This housing holds the motor of a field robot's wheel drive. Distances run from the face of the drive's bracket, away from the wheel.

- Bracket: 98 mm pilot bore, 5.2 mm deep; six M4 screws on 113 mm.
- Stator: 90 mm outside, from 4 to 20 mm; 2 N m peak. The rotor runs in it with a 0.5 mm gap.
- Rear rotor bearing: 15 x 28 x 7 mm, from 28 to 35 mm, with a 0.6 mm wave washer behind it.
- Brake: 63 mm across, seated at 38 mm, three M3 screws on 55 mm; 1.5 N m.
- End cap: seated at 66 mm, 86 mm pilot, 105 mm outside, four M3 screws on 95 mm.
- Motor leads in two bundles, up to 7 mm across, pass from stator to cap.
- Keep out mud and spray, and let heat out.
- Ten a year.

The 0.5 mm rotor gap decides how this is made. Bracket pilot, stator seat and bearing seat all open toward the bracket, so they are turned in one chucking and share one axis. 6061-T6 turns well and leads the heat out through a 7.5 mm wall.

The stator seat is 90.06 mm, for bonding. A press fit would let go as the aluminium warms and grows more than the steel. At 2 N m the bond carries only 45 N round its edge.

A 10 mm wall across the can holds the bearing on one side and the brake on the other. Two 8 mm holes in it pass the leads. At the bracket end, a 6 mm flange of 122 mm takes the six screws, and a 5 mm spigot enters the pilot bore with an O-ring groove. The other end is bored 86 mm for the cap, with four M3 threads 10 mm deep.

CAD program (build123d, mm):

```python
"""Motor can. Z runs toward the wheel from the end cap's seat at z = 0; the bracket's face, the brief's datum, is at z = 66.
Sizes ending in _X are places along the axle, from the robot's middle plane."""

from math import acos, cos, hypot, radians, sin, tan
from build123d import *

M4_CLEAR = 4.5
SIDES = (1, -1)  # right, left; or front, rear
CAN_X = 202
BRACKET_X = 268
CAN_D = 105
EYE_D = 122
CAP_PILOT = 86
CAN_PILOT = 98
PILOT_PLAY = 0.03
CAP_PCD = 95
MOTOR_PCD = 113
WALL_X = 230
WALL_T = 10
BRAKE_PCD = 55
STACK_X = 248
STATOR_D = 90
MOTOR_BEARING = (15, 28, 7)
REAR_BEARING_X = 233
WAVE_T = 0.6
LEAD_HOLE, LEAD_HOLES = 8, [(s * 14, 34) for s in SIDES]  # across from the cable glands in the end cap, so that the leads have slack for the cap to come off
CAP_THREAD_L = 10
MOTOR_SEAT = MOTOR_BEARING[1] + 0.01
STATOR_SEAT = STATOR_D + 0.06  # bonded, as a press fit would let go in the warm aluminium


def rounded(corners):
    """A face through corners (u, v) or (u, v, radius)."""
    ends = []
    for before, here, after in zip([corners[-1], *corners], corners, [*corners[1:], corners[0]]):
        p, r = Vector(*here[:2]), here[2] if len(here) > 2 else 0
        a, b = (Vector(*before[:2]) - p).normalized(), (Vector(*after[:2]) - p).normalized()
        half = acos(max(-1, min(1, a.dot(b)))) / 2
        ends.append((p + a * (r / tan(half)), p + (a + b).normalized() * (r / sin(half) - r), p + b * (r / tan(half))) if r else (p,))
    edges = [Edge.make_three_point_arc(*e) for e in ends if len(e) > 1]
    edges += [Edge.make_line(a[-1], b[0]) for a, b in zip(ends, [*ends[1:], ends[0]]) if (a[-1] - b[0]).length > 1e-6]
    face = Face(Wire(edges))
    return face if face.normal_at().Z > 0 else -face


def around(pcd, count, start=0):
    return [(pcd / 2 * cos(radians(start + 360 * k / count)), pcd / 2 * sin(radians(start + 360 * k / count))) for k in range(count)]


def holes(d, points, plane=Plane.XY, depth=2000, both=True):
    """Drills the part in hand: right through, or to a depth along the plane's normal."""
    with BuildSketch(plane) as bores:
        with Locations(*points):
            Circle(d / 2)
    extrude(bores.sketch, depth, both=both, mode=Mode.SUBTRACT)


def blind(d, points, plane, depth):
    holes(d, points, plane, -depth, both=False)


def tapped(d, pitch, points, plane, depth):
    """Blind threads, drilled three pitches deeper."""
    blind(d, points, plane, depth)
    blind(round(d - pitch, 1), points, plane, depth + 3 * pitch)


def chamfered(profile):
    """The (diameter, z) corners of a turned profile whose corners may carry a chamfer."""
    out = []
    for before, here, after in zip([profile[-1], *profile], profile, [*profile[1:], profile[0]]):
        for other in (before, after) if len(here) > 2 else ():
            step = here[2] / hypot((other[0] - here[0]) / 2, other[1] - here[1])
            out.append((here[0] + (other[0] - here[0]) * step, here[1] + (other[1] - here[1]) * step))
        out += [here] * (len(here) == 2)
    return out


def turn(profile, mode=Mode.ADD):
    """Revolves a profile of (diameter, z, chamfer) about Z."""
    revolve(Plane.XZ * rounded([(d / 2, z) for d, z in chamfered(profile)]), Axis.Z, mode=mode)


SEAL_GROOVE_W, SEAL_GROOVE_DEEP = 2, 1.2  # for O-rings of 1.5
CAN_L, CAN_FLANGE_T = BRACKET_X - CAN_X, 6
CAN_GROOVE = (CAN_PILOT - 2 * SEAL_GROOVE_DEEP, CAN_L + 1.5)
CAN = [(CAP_PILOT, 0, 0.8), (CAN_D, 0, 0.3), (CAN_D, CAN_L - CAN_FLANGE_T), (EYE_D, CAN_L - CAN_FLANGE_T, 0.5), (EYE_D, CAN_L, 0.3), (CAN_PILOT - PILOT_PLAY, CAN_L),
       (CAN_PILOT - PILOT_PLAY, CAN_L + 5, 0.4), (STATOR_SEAT, CAN_L + 5, 0.5), (STATOR_SEAT, STACK_X - CAN_X), (CAP_PILOT, STACK_X - CAN_X), (CAP_PILOT, WALL_X + WALL_T - CAN_X),
       (MOTOR_SEAT, WALL_X + WALL_T - CAN_X, 0.4), (MOTOR_SEAT, REAR_BEARING_X - WAVE_T - CAN_X), (22, REAR_BEARING_X - WAVE_T - CAN_X), (22, WALL_X - CAN_X), (CAP_PILOT, WALL_X - CAN_X)]


def seal_groove(d, z):
    turn([(d, z), (d + 3, z), (d + 3, z + SEAL_GROOVE_W), (d, z + SEAL_GROOVE_W)], Mode.SUBTRACT)


with BuildPart() as can:
    turn(CAN)
    seal_groove(*CAN_GROOVE)
    holes(M4_CLEAR, around(MOTOR_PCD, 6))
    holes(3, around(BRAKE_PCD, 3, 90))
    holes(LEAD_HOLE, LEAD_HOLES)
    tapped(3, 0.5, around(CAP_PCD, 4, 45), Plane.YX, CAP_THREAD_L)

result = can.part
```
